A drone's chassis is open at the top and twists too easily. When it does, its two side plates turn against each other, like scissors, about an axis across the chassis. Design the member that joins them at the rear and resists this.

At each end sits a plug, which is bolted to its side plate once your part is on it. The plugs face each other on one axis, each with a round spigot 57.8 mm in diameter and 11 mm long standing on a flange. The flanges' faces are 185 mm apart. Take 100 N m of twist as the worst case, with the aircraft on two diagonal feet and nothing else helping. Aim for less than half a degree. A switch and the gas cylinder's end are near, so stay within 68 mm in diameter round the axis. It is used outdoors; 12 a year.

Pure twist between two round spigots asks for a closed round tube. I take 60 by 1 mm tube in 6061, sawn square to 185 mm and bonded over the plugs. The 58 mm bore leaves 0.1 mm all round for the adhesive.

Shear is 100,000 / (2 x π x 29.5² x 1) = 18 MPa, which is low. Stiffness is what counts: the section's torsion constant is 2π x 29.5³ x 1 = 161,000 mm⁴, so the twist over 185 mm is about 0.25 degrees, half of what is allowed.

A thicker wall would add stiffness only about in step with mass, and at 0.25 degrees none is needed; the diameter does more, since stiffness grows with its cube. There are no holes or slots: a slit along the tube would lose nearly all the stiffness, and the plugs already take the fasteners. The bond sees 100,000 / (2π x 29² x 11) = 1.7 MPa at each end, modest for a structural adhesive.

The model, in CadQuery:

```python
"""Torque tube. A twist of the chassis turns the side plates against each other, and so twists this tube."""

import cadquery as cq

WEB_T = 1.5
RAIL_X = 104
BLOCK_W = 16
WEB_X = RAIL_X - BLOCK_W / 2 - WEB_T  # inner face of a side plate
TORQUE_D = 60
TORQUE_WALL = 1
PLUG_FLANGE = 2
TORQUE_L = 2 * (WEB_X - PLUG_FLANGE)
outside = TORQUE_D
bore = TORQUE_D - 2 * TORQUE_WALL
length = TORQUE_L

result = cq.Workplane("XY").circle(outside / 2).circle(bore / 2).extrude(length)
```
